Each track of a small crawler runs between two side plates. This is the inner one: it lies on the chassis wall and carries the idler axle's inner end beyond it. Datum: midway between the wheel axles, x toward the idler, y up.

- Drive end: a 35.95 mm spigot passes through at x -87.5, with M3 screws around it at ±15.5, ±18.5.
- M3 screws pass at x ±55, y ±16.
- A 10 mm peg of the belt's skid enters at (-12.5, -12).
- At x 87.5 a tongue, 9 mm long and 6 mm high, slides from 5 mm behind to 2 mm ahead.
- The chassis wall ends at x 75.
- The idler puts 80 N backward and 70 N upward on this plate.
- The belt's inner surface runs at radius 30.8 round both axles, the ground 40 mm below them.
- There is 3.5 mm between chassis and belt.
- One part should serve left and right. Wet grit; 18 a year.

Everything here passes straight through a flat sheet, so the plate is laser-cut from 3 mm 6061 and anodised black. With no countersinks or threads it has no handed face, and the same part fits both sides.

The outline is a slot shape, 237 x 62 mm. Its 31 mm end radius just covers the edge of the belt's inner surface and stays 9 mm off the ground. The upper edge has a shallow notch.

A slot of 16.5 x 6.3 mm gives the axle's tongue its 7 mm of travel with 0.5 mm over. The spigot's hole is 36.2 mm, loose enough that the chassis locates the drive, not this plate.

Loads are small. Beside the idler, at x 66.5, lands of 10 and 6 mm remain above and below a window: 80 / (16 x 3) = 1.7 MPa, and the upward load bends them to about 6 MPa. So four windows take out weight, leaving a 20 mm bar round the skid's peg and a 12 mm bar at the forward screws.

The part in CadQuery (millimetres):

```python
"""Inner track plate."""

import cadquery as cq

HALF_BASE = 87.5
PLATE_T = 3
PLATE_R = 31
NOTCH_L, NOTCH_H = 76, 5
SPACER_Y = 55
SPACER_Z = 16
SPACERS = [(s * SPACER_Y, t * SPACER_Z) for s in (-1, 1) for t in (-1, 1)]
GUIDE_Y = -12.5
GUIDE_PEG = (0, -12)
TAKE_UP = 4
SLIDER_L = 9
TONGUE_W = 6
SLACKEN = 5
TUBE_SPIGOT = 36
TUBE_BOLTS = [(s * 15.5, t * 18.5) for s in (-1, 1) for t in (-1, 1)]
CLEAR = {3: 3.4, 4: 4.5, 5: 5.5}


def moved(points, dx, dy=0):
    return [(x + dx, y + dy) for x, y in points]


def both_sides(half):
    return half + [(-x, y) for x, y in reversed(half)]


def track_plate():
    half = [(NOTCH_L / 2 + NOTCH_H, PLATE_R + 1), (NOTCH_L / 2 - 1, PLATE_R - NOTCH_H)]
    notch = cq.Workplane("XY").polyline(both_sides(half)).close().extrude(PLATE_T)
    return (
        cq.Workplane("XY")
        .slot2D(2 * HALF_BASE + 2 * PLATE_R, 2 * PLATE_R)
        .extrude(PLATE_T)
        .cut(notch)
    )


INNER_WINDOWS = [(-35.5, 27, 46), (23.5, 51, 46), (66.5, 11, 46), (107.5, 13, 22)]


def make_inner_plate():
    plate = track_plate()
    for x, length, height in INNER_WINDOWS:
        window = (
            cq.Workplane("XY")
            .center(x, -2)
            .rect(length, height)
            .extrude(PLATE_T)
            .edges("|Z")
            .fillet(5)
        )
        plate = plate.cut(window)
    return (
        plate.faces(">Z")
        .workplane(origin=(0, 0, PLATE_T))
        .pushPoints([(HALF_BASE + (TAKE_UP / 2 - SLACKEN) / 2, 0)])  # the slider's tongue runs here
        .slot2D(SLIDER_L + TAKE_UP / 2 + SLACKEN + 0.5, TONGUE_W + 0.3)
        .cutThruAll()
        .pushPoints([(-HALF_BASE, 0)])
        .hole(TUBE_SPIGOT + 0.2)
        .pushPoints(SPACERS + moved(TUBE_BOLTS, -HALF_BASE))
        .hole(CLEAR[3])
        .pushPoints(moved([GUIDE_PEG], GUIDE_Y))
        .hole(10.3)
    )


result = make_inner_plate()
```
